This part drives one finger joint of an air-powered exercise glove. It lengthens under pressure to close the finger and shortens under suction to open it. Two rings of 1.5 mm wire, 8.5 mm in bore, stand 43 mm apart along its axis, which bends by 47° between them when the hand is half closed. Its ends pass through the rings and fit airtight over hard PVC tube ends, 7.35 mm across, whose shoulders lie 3 mm beyond the rings. The axis runs 11 mm above the cloth. From half closed it must shorten by 15 mm and lengthen by 13 mm. It should pull at least 12 N at -75 kPa and stand 125 kPa. Duty is 200 strokes a day for two years. We need 140,000 a year, and our moulders do not run thermoplastic elastomers.

A pull of 12 N at 75 kPa needs 160 mm². Folds of 19 mm over the crests and 11 mm at the roots, with a 0.5 mm wall, give π/4 × 14.5² = 165 mm², and the crests clear the cloth by 1.5 mm.

That area pulls 12.4 N at half closed, where the folds are at rest. Shortened by 15 mm, their spring of about 0.27 N/mm takes 4.1 N of it, so at the straight finger the part pulls only 8.3 N and misses the 12 N. At a knuckle 22 mm below the axis 8.3 N still gives 0.18 N m, which is what the glove is rated at there.

To pull 12 N there too, the folds must grow to 22 mm over the crests and 13 mm at the roots, which gives π/4 × 17² = 227 mm² and 17.0 N. The rings must then hold the axis 12.5 mm above the cloth to keep the 1.5 mm under the crests, and the longer lever makes the 15 mm of shortening 16 mm. These folds are deeper and no stiffer, so their spring takes at most 4.3 N and leaves 12.7 N. At 125 kPa pressure times area rises from 20.6 N to 28.4 N, so the rings and what holds them to the cloth must be tested at that load.

Nine folds share the 28 mm of travel, about 3 mm each. Crests are rounded to R 1 and roots to R 0.5, so that the bending is spread.

The part is extrusion blow moulded, because a rigid core could not leave 18 mm folds through a 7.4 mm neck. Plasticised PVC flexes and takes the same solvent cement as the tube ends.

It is blown in the 47° bend, so its spring is shared between opening and closing. The necks are 8.4 mm outside and 7.4 mm inside, which leaves 0.1 mm in the ring and 0.05 mm on the seat. The crests thin as they blow out, so their wall must be measured on samples.

The part in CadQuery (millimetres):

```python
"""Joint bellows."""

import math
import cadquery as cq

CREST_D, ROOT_D, NECK_D, NECK_BORE, BELLOWS_WALL = 19, 11, 8.4, 7.4, 0.5  # bore and wall
FOLDS, CREST_R, ROOT_R, NECK_IN, NECK_OUT = 9, 1, 0.5, 1.2, 3  # a neck's length inside and outside its eye
BELLOWS = {"Joint bellows": (43, 47), "Arched bellows": (49, 62), "Tip bellows": (42, 52)}


def sin(degrees):
    return math.sin(math.radians(degrees))


def cos(degrees):
    return math.cos(math.radians(degrees))


def along_bellows(kind, s):
    """The frame on a bellows' axis, s past its first eye; straight beyond both eyes."""
    length, angle = BELLOWS[kind]
    inside = min(max(s, 0), length)
    radius, turn = length / math.radians(angle), angle * inside / length
    bend = cq.Location((radius * sin(turn), 0, radius * (cos(turn) - 1)), (0, 1, 0), turn)
    return bend * cq.Location((s - inside, 0, 0))


def fold_arcs(length, wall):
    """The rounded roots and crests of a bellows, so far under its outside: each as its place along the axis and three points, between straight flanks."""
    pitch = (length - 2 * NECK_IN - ROOT_R) / FOLDS
    first, root, crest = NECK_IN + ROOT_R / 2, (ROOT_D / 2 + ROOT_R, -ROOT_R - wall), (CREST_D / 2 - CREST_R, CREST_R - wall)
    neck = (NECK_D / 2 + ROOT_R, root[1])
    circles = [(NECK_IN, *neck), *[(first + k * pitch / 2, *(crest if k % 2 else root)) for k in range(1, 2 * FOLDS)], (length - NECK_IN, *neck)]
    flanks = [0, *[math.degrees(math.atan2(b[1] - a[1], b[0] - a[0]) + math.asin((b[2] - a[2]) / math.dist(a[:2], b[:2]))) for a, b in zip(circles, circles[1:])], 0]
    return [(s, [(-bend * sin(turn), -r - bend * cos(turn)) for turn in (a, (a + b) / 2, b)]) for (s, r, bend), a, b in zip(circles, flanks, flanks[1:])]


def on_chord(kind):
    """A bellows' own frame, seen from its first eye: x runs to its second."""
    return cq.Location((0, 0, 0), (0, 1, 0), BELLOWS[kind][1] / 2)


def bellows_skin(kind, inside=False, tail=0):
    """The folds, outside or inside, as rings along the bent axis; tail lengthens both necks."""
    length, neck = BELLOWS[kind][0], (NECK_BORE if inside else NECK_D) / 2

    def frame(s):
        return on_chord(kind).inverse * along_bellows(kind, s)

    def ring(s, point):
        across = cq.Location((point[0], 0, 0), (0, 1, 0), 90)
        return cq.Edge.makeCircle(-point[1]).moved(frame(s) * across)

    def fold(s, points):
        start, middle, end = points
        turned = (
            cq.Workplane("XZ")
            .moveTo(start[0], 0)
            .lineTo(*start)
            .threePointArc(middle, end)
            .lineTo(end[0], 0)
            .close()
            .revolve(360, (0, 0, 0), (1, 0, 0))
        )
        return turned.faces("%TORUS").val().moved(frame(s))

    arcs, mouth = fold_arcs(length, BELLOWS_WALL * inside), [-NECK_OUT - tail, 0]
    runs = [*[(s, [(0, -neck)]) for s in mouth], *arcs, *[(length - s, [(0, -neck)]) for s in mouth[::-1]]]
    rounds = [fold(s, points) for s, points in arcs]
    flanks = [cq.Face.makeRuledSurface(ring(s, before[-1]), ring(t, after[0])) for (s, before), (t, after) in zip(runs, runs[1:])]
    ends = [cq.Face.makeFromWires(cq.Wire.assembleEdges([ring(s, points[0])])) for s, points in (runs[0], runs[-1])]
    return cq.Solid.makeSolid(cq.Shell.makeShell([*rounds, *flanks, *ends])).fix()


kind = "Joint bellows"

bellows = cq.Workplane(obj=bellows_skin(kind)).cut(cq.Workplane(obj=bellows_skin(kind, inside=True, tail=1)))

result = bellows
```
